- Fixed axle for the intermediate wheel of a robot's wrist drive, held at its lower end only.
- Datum: upper face of its base plate, heights up.
- Plate: 6 mm thick, reamed Ø12 hole with a chamfered mouth.
- Bearings: two 698 (8 x 19 x 6, inner ring Ø11.5 outside) with a 20.5 mm sleeve between them. The stack runs from height 3 to 35.5 and is clamped from above by an M5 button-head screw.
- The wheel turns from height 3 upward; its lowest part is Ø33.
- Peak belt pulls, both toward the same side: 298 N at height 13.5 and 99 N at height 30.
- Inner rings stand still; outer rings turn.
- Indoors, beside belts that run dry; 500 a year.

Bending decides this part. Where the Ø8 journal starts, the belts give 298 x 10.5 + 99 x 27 = 5.8 N m. That is 115 MPa in a solid Ø8, before the belts' own tension is added. C45 has room for that, and an aluminium axle would not leave enough.

It is turned from bar. The foot is 0.04 mm oversize, pressed into the plate, and ends 0.3 mm short of its underside. A collar, Ø18 x 2, bears on the plate and steadies the axle against tipping.

Above it a Ø11 shoulder, 1 mm high, carries the bearing. It touches only the inner ring and keeps the collar 1 mm below everything that turns.

The journal is 0.01 mm under size, so the rings slide on. It ends 0.3 mm below the top of the stack, so the M5 screw clamps the rings and not the axle's end.

CAD program (FreeCAD, mm):

```python
"""Idler axle."""

import math
import FreeCAD as App
import Part
from FreeCAD import Vector

OUTER_Z = 77  # underside of the outer arm
PRESS = 0.04
BEARING_FIT = 0.01  # N7 round a turning outer ring, g6 in a standing inner ring
LEAD = 0.5  # lead-in chamfer
PILOT = 2  # depth of a locating recess
SPLINE_PAD = 9
SPLINE_NUT_Z = (-26, 13)
SPLINE_PULLEY_H = 17
IDLER_PLATE_T = 6
IDLER_PULLEY_H = 13.5
IDLER_FLANGE_T = 2
AXLE_FOOT, AXLE_COLLAR, AXLE_SHOULDER = 12, 18, 11
BEARING_BORE = 8
SPLINE_Z = OUTER_Z + SPLINE_PAD
SPLINE_PULLEY_Z = SPLINE_Z + SPLINE_NUT_Z[1] - PILOT
PINION_Z = SPLINE_PULLEY_Z - IDLER_FLANGE_T
PINION_H = IDLER_FLANGE_T + SPLINE_PULLEY_H + IDLER_PULLEY_H
AXLE_RISE = PINION_Z - SPLINE_Z - IDLER_PLATE_T
PITCH = {3: 0.5, 4: 0.7, 5: 0.8, 6: 1}
POINT = math.tan(math.radians(20))  # height of a 140 degree drill point, for each mm of radius


def chamfered(corners):
    """An outline of (r, z) corners; a third number chamfers that corner."""
    out = []
    for k, (r, z, *cut) in enumerate(corners):
        here = Vector(r, 0, z)
        if not cut:
            out.append(here)
            continue
        for step in (-1, 1):
            r2, z2 = corners[(k + step) % len(corners)][:2]
            out.append(here + (Vector(r2, 0, z2) - here).normalize() * cut[0])
    return out


def half_section(corners):
    """The face that is revolved about z."""
    points = chamfered(corners)
    return Part.Face(Part.makePolygon(points + [points[0]]))


def turned(section):
    return half_section(section).revolve(Vector(0, 0, 0), Vector(0, 0, 1), 360)


AXLE_TOP = AXLE_RISE + PINION_H - 0.3

# blind M5 hole in the top
THREAD_D, THREAD_DEPTH = 5, 9.5
CORE_R = round(THREAD_D - PITCH[THREAD_D], 1) / 2
DRILLED = THREAD_DEPTH + 2.2 * PITCH[THREAD_D]
AXLE_HOLE = [(THREAD_D / 2, AXLE_TOP), (THREAD_D / 2, AXLE_TOP - THREAD_DEPTH), (CORE_R, AXLE_TOP - THREAD_DEPTH),
             (CORE_R, AXLE_TOP - DRILLED), (0, AXLE_TOP - DRILLED - CORE_R * POINT)]

AXLE_SECTION = [(0, 0.3 - IDLER_PLATE_T), ((AXLE_FOOT + PRESS) / 2, 0.3 - IDLER_PLATE_T, LEAD), ((AXLE_FOOT + PRESS) / 2, 0), (AXLE_COLLAR / 2, 0), (AXLE_COLLAR / 2, AXLE_RISE - 1, 0.3), (AXLE_SHOULDER / 2, AXLE_RISE - 1),
                (AXLE_SHOULDER / 2, AXLE_RISE), ((BEARING_BORE - BEARING_FIT) / 2, AXLE_RISE), ((BEARING_BORE - BEARING_FIT) / 2, AXLE_TOP, LEAD)]

result = turned(AXLE_SECTION + AXLE_HOLE)
Part.show(result)
```
